A drone propeller has two folding blades held between an upper and a lower plate. This part keeps the plates apart at the middle, where the propeller is screwed to its motor.

From the rotor axis, the plates' inner faces are at z = 0 and 14.0 mm. Four M3 screws on a 26 mm circle pass through everything into the motor; the plates have 3.4 mm holes for them and an 18 mm centre bore. The blade pivots are 45 mm either side of the axis. At each, an M5 bolt clamps the plates on a steel bush 14.0 mm long. Blades swing 90 degrees back for storage, when their roots come to about 32 mm from the axis, so stay within a 25 mm radius.

The drive torque peaks at 5 N m, at 4,500 rpm, outdoors. Balance matters. We build 8,000 propellers a year.

The spacer must be parallel, concentric and light. Turning 6061-T6 bar gives a ring that is all three, and anodising protects it.

Turning doesn't centre the ring on the rotor, though. Only the M3 screws in their 3.4 mm holes locate it, so it can sit 0.2 mm off the axis. With its 17 g that is 3.4 g mm out of balance, or about 0.8 N at 4,500 rpm. So fix it to the lower plate with a bead of epoxy round its rim, outside the clamped faces, and balance the propeller after that.

Its height is 14.0 mm, the distance that the blade pivots need between the plates. The bushes there have the same length. If the spacer were taller, the pivot bolts would bend the plates' ends inward onto the bushes; if it were shorter, the M3 screws would bow the plates' middle.

The ring is 32 mm outside and 20 mm inside. That leaves 1.3 mm of metal on both sides of each 3.4 mm hole, so every screw squeezes a closed column. A wider ring would add weight without helping the clamp. At 16 mm radius it also leaves about 16 mm to a folded blade's root.

If half the peak torque goes to the upper plate, each screw position passes 2.5 N m / 13 mm / 4 = 48 N, which friction under a tight M3 screw can hold.

The part in CadQuery (millimetres):

```python
"""Hub spacer."""

import cadquery as cq

M3_CLEAR = 3.4
HUB_PCD = 26
HUB_SPACER_D, HUB_SPACER_BORE = 32, 20
EYE_H = 12.3
WASHER_T = 1
WAVE_GAP = 0.7
HUB_GAP = WAVE_GAP + EYE_H + WASHER_T

result = (
    cq.Workplane("XY")
    .circle(HUB_SPACER_D / 2)
    .circle(HUB_SPACER_BORE / 2)
    .extrude(HUB_GAP)
    .cut(
        cq.Workplane("XY")
        .polarArray(HUB_PCD / 2, 45, 360, 4)
        .circle(M3_CLEAR / 2)
        .extrude(HUB_GAP)
    )
)
```
